This pin joins the lid of a locket to its back and also has to hold the lid at any angle, since there is no spring. All positions are along the hinge axis from its middle.

- Centre tube, on the lid: bore 0.72 mm, from -2.35 to 2.35 mm. It turns on the pin.
- Outer tubes, on the back: the same bore from 2.40 mm outward at each side, widened to 0.95 mm beyond 4.75 mm. The pin must be fast in these.
- The outer tubes end in slopes, 60° from square, that cross the axis at 5.59 mm. The pin must finish flush with them.
- The tubes are brass, with only 0.22 mm of wall round the widened bore.
- The lid's weight turns it with up to 0.35 N mm, over 180° of travel.
- Sweat and skin oil reach the hinge. Quantity: 10,000 a year.

Half-hard brass wire of 0.7 mm runs in the 0.72 mm bores with 0.02 mm of play. Play alone would let the lid flop, so the wire is kinked 0.04 mm at its middle, twice the play. It has to spring straighter to go in, and then rubs in the centre tube. I estimate about 1 N mm of friction against the 0.35 N mm of the lid, to be confirmed on samples.

The kink lies between the outer tubes; beyond 2.4 mm the pin is straight. Past 4.75 mm the ends are spread to 0.95 mm and fill the widened bores, so the pin can neither walk out nor show a head. They are then dressed to the 60° slopes.

The metal matches the tubes. A steel pin would need more force to spread than the 0.22 mm wall can take.

CAD program (FreeCAD, mm):

```python
"""Hinge pin."""

from math import radians, tan

import FreeCAD as App
import Part
from FreeCAD import Vector

TUBE_D = 1.4
CENTRE_L, OUTER_L, KNUCKLE_SLOPE = 4.7, 4.4, 60
HINGE_GAP = 0.05  # running clearance between the centre tube and each outer tube, end to end; set with shims while soldering
PIN_D = 0.7
PIN_KINK = 0.04  # twice the play: the pin springs against the centre knuckle, whose friction holds the open lid
SHANK_L, RIVET_D = 9.5, 0.95  # past its shank the pin is spread into the widened ends of the bore, and dressed flush
OUTER_X = CENTRE_L / 2 + HINGE_GAP
SLOPE_X = TUBE_D / 2 * tan(radians(KNUCKLE_SLOPE))
OUTER_MID_L = OUTER_L - SLOPE_X  # along the axis
PIN_L = 2 * (OUTER_X + OUTER_MID_L)

sections = [
    Part.Wire(Part.makeCircle(PIN_D / 2, Vector(x, y, 0), Vector(1, 0, 0)))
    for x, y in ((-SHANK_L / 2, 0), (-OUTER_X, 0), (0, -PIN_KINK), (OUTER_X, 0), (SHANK_L / 2, 0))
]
pin = Part.makeLoft(sections, True, True)  # solid, ruled

for side in (1, -1):
    rivet = Part.makeCylinder(
        RIVET_D / 2, OUTER_L, Vector(side * SHANK_L / 2, 0, 0), Vector(side, 0, 0)
    )
    pin = pin.fuse(rivet)

# the sloping planes to which the ends of the hinge are dressed
corners = [
    Vector(x, y, -TUBE_D / 2)
    for x, y in (
        (-PIN_L / 2 + SLOPE_X, -TUBE_D / 2),
        (PIN_L / 2 - SLOPE_X, -TUBE_D / 2),
        (PIN_L / 2 + SLOPE_X, TUBE_D / 2),
        (-PIN_L / 2 - SLOPE_X, TUBE_D / 2),
    )
]
dressed = Part.Face(Part.makePolygon(corners + corners[:1])).extrude(Vector(0, 0, TUBE_D))

result = pin.common(dressed)
Part.show(result)
```
